- Upper half of a hollow round game prop that children draw on with dry-erase markers and wipe clean.
- Datum: the joint plane and the disc's axis.
- Lower half: 120 mm across at the joint. Its tongue lies 1.05 to 1.95 mm inside the skin and stands 1.2 mm high, plus a 0.3 mm weld ridge.
- The lower half has four posts, 32 mm from the axis and 90 degrees apart. Each is a cross of 1 mm ribs, 3 mm across, entering 4 mm. At the joint plane its shoulders widen to 5.2 mm.
- The joint must close fully, with no crack for ink.
- Whole prop no thicker than 35 mm; this half at most 17 mm.
- Loads: 5 N from a marker, and a 133 N press anywhere on the face in the toy test.
- Yearly need: 200,000.

A plain 2 mm face over a 116 mm span would give under a hand, so the lower half's posts have to prop it. I mould it in ABS, which welds well and is stiff, in a two-plate mould parted at the joint.

The half is 15 mm high with a 4 mm radius at the edge and 1 degree of draft. Three ribs each way, 1.1 mm wide and 4 mm high, cross at 32 mm pitch and carry the face's load to four sockets.

Each socket has a 3.4 mm bore for the post, and its rim ends 0.1 mm above the joint plane. That gap matters: the seam closes first in the weld, and only a push on the face brings rim and shoulders together. They meet on about 3.6 mm², so 133 N on one post alone would be 37 MPa. That is close to the 40 MPa of ABS, so it needs a press test. The rebate leaves 0.1 mm round the tongue.

The model, in FreeCAD:

```python
"""Disc top."""

import math
import FreeCAD as App
import Part
from FreeCAD import Vector

WALL, RIB, DRAFT = 2, 1.1, 0.5
LIP_HIGH, SEAM_PLAY = 1.2, 0.1  # step seam
POST_D, POST_PLAY, SOCKET_WALL = 3, 0.4, 0.9  # posts and their sockets
PROP_EDGE_R = 4
DISC_D, DISC_HIGH, DISC_POST_R, DISC_POSTS, PROP_RIB_HIGH = 120, 30, 32, 4, 4


def tan(degrees):
    return math.tan(math.radians(degrees))


def drafted(d, low, high, draft=DRAFT):
    """A round pin that is d across at low and narrows toward high."""
    return Part.makeCone(d / 2, d / 2 - (high - low) * tan(draft), high - low, Vector(0, 0, low))


def disc_skin(inset):
    """The upper half of the disc, inset under its skin."""
    top = DISC_HIGH / 2 - inset
    disc = drafted(DISC_D - 2 * inset, 0, top, 2 * DRAFT)
    rim = [e for e in disc.Edges if e.CenterOfMass.z > top - 0.01]
    return disc.makeFillet(PROP_EDGE_R - inset, rim)


def prop_ribs():
    """Ribs along x and y through the posts, which widen toward the face."""
    low = DISC_HIGH / 2 - WALL - PROP_RIB_HIGH
    high = low + PROP_RIB_HIGH + 1
    a = RIB / 2
    b = a + (high - low) * tan(DRAFT)
    y = -DISC_D / 2
    section = Part.makePolygon([Vector(-a, y, low), Vector(a, y, low), Vector(b, y, high), Vector(-b, y, high), Vector(-a, y, low)])
    rib = Part.Face(section).extrude(Vector(0, DISC_D, 0))
    along_y = [rib.translated(Vector(x, 0, 0)) for x in (-DISC_POST_R, 0, DISC_POST_R)]
    along_x = [r.rotated(Vector(0, 0, 0), Vector(0, 0, 1), 90) for r in along_y]
    return along_y + along_x


places = []
for k in range(DISC_POSTS):
    angle = 2 * math.pi * k / DISC_POSTS
    places.append(Vector(DISC_POST_R * math.cos(angle), DISC_POST_R * math.sin(angle), 0))

# The sockets reach down past the rebate to prop the face, and leave the seam its play to close first
socket_r = (POST_D + POST_PLAY) / 2 + SOCKET_WALL + SEAM_PLAY * tan(DRAFT)
socket = drafted(2 * socket_r, SEAM_PLAY, DISC_HIGH / 2, -DRAFT)
bore = drafted(POST_D + POST_PLAY, 0, DISC_HIGH / 2 - WALL)

rebate = Part.makeCylinder(DISC_D / 2 - (WALL - SEAM_PLAY) / 2, LIP_HIGH)
room = disc_skin(WALL).fuse(rebate)
room = room.cut(prop_ribs() + [socket.translated(place) for place in places])

half = disc_skin(0).cut(room)
half = half.cut([bore.translated(place) for place in places])

result = half.removeSplitter()
Part.show(result)
```
